A round status light on the chest of an indoor robot shines as an even ring round a dark centre. This part spreads the light of a small LED board behind it. Depths are measured back from the lit face.
- It sits in a 56.6 mm hole in a white plastic shell.
- Behind the shell are two screw bosses, 76 mm apart on a vertical line through the centre, with faces 11 mm deep.
- The LED board lies 13 mm deep, with 3.2 mm holes on the same two points. The same screws, 2.9 mm, hold board and diffuser.
- A black disc, 26.6 mm across and 2 mm thick, fills the centre flush with the lit face.
- The front is wiped daily with cleaner.
- 1,500 a year.

Even light wants distance and a thin, equal wall. I mould a shallow cup in diffusing polycarbonate with a 1.5 mm face and side wall, which leaves 11.5 mm between the board and the back of the lit ring.

Outside it is 56 mm at the back and tapers by 1 degree to 55.5 mm at the face. This lets it leave the mould. Even at its widest it clears the 56.6 mm hole by 0.3 mm all round, so the hole does not centre it; the two screws do, with 0.15 mm of play each way in their 3.2 mm holes. The centre is sunk 2 mm over a diameter of 27 mm, so the black disc drops in flush with 0.2 mm all round for bonding.

Two ears, 2 mm thick and 10 mm wide, reach out at the back to the screw points. They fill the space between the bosses at 11 mm and the board at 13 mm, so two screws clamp diffuser and board together and no fixing shows in front.

The part in CadQuery (millimetres):

```python
"""Ring diffuser. z = 0 is the lit face; the light board lies on its back."""

import math
import cadquery as cq

DRAFT = 1
PCB_HOLE = 3.2
STRIPE_T = 2
RING_D = 56
RING_BORE = 27
RING_WALL = 1.5
RING_DEEP, RING_EAR_T, RING_SCREWS = 13, 2, 76

outer, inner, deep = RING_D / 2, RING_BORE / 2, RING_DEEP
fall = deep * math.tan(math.radians(DRAFT))
ring = (
    cq.Workplane("XZ")
    .polyline([
        (0, -STRIPE_T), (inner, -STRIPE_T), (inner, 0), (outer - fall, 0), (outer, -deep), (outer - RING_WALL, -deep),
        (outer - fall - RING_WALL, -RING_WALL), (inner + RING_WALL, -RING_WALL), (inner + RING_WALL, -STRIPE_T - RING_WALL),
        (0, -STRIPE_T - RING_WALL),
    ])
    .close()
    .revolve(360, (0, 0), (0, 1))
)
ears = (
    cq.Workplane("XY", origin=(0, 0, -deep))
    .slot2D(RING_SCREWS + 10, 10, 90)
    .extrude(RING_EAR_T)
    .pushPoints([(0, 0)])
    .circle((RING_D - RING_WALL) / 2)
    .cutBlind(RING_EAR_T)
    .pushPoints([(0, -RING_SCREWS / 2), (0, RING_SCREWS / 2)])
    .circle(PCB_HOLE / 2)
    .cutBlind(RING_EAR_T)
)

result = ring.union(ears)
```
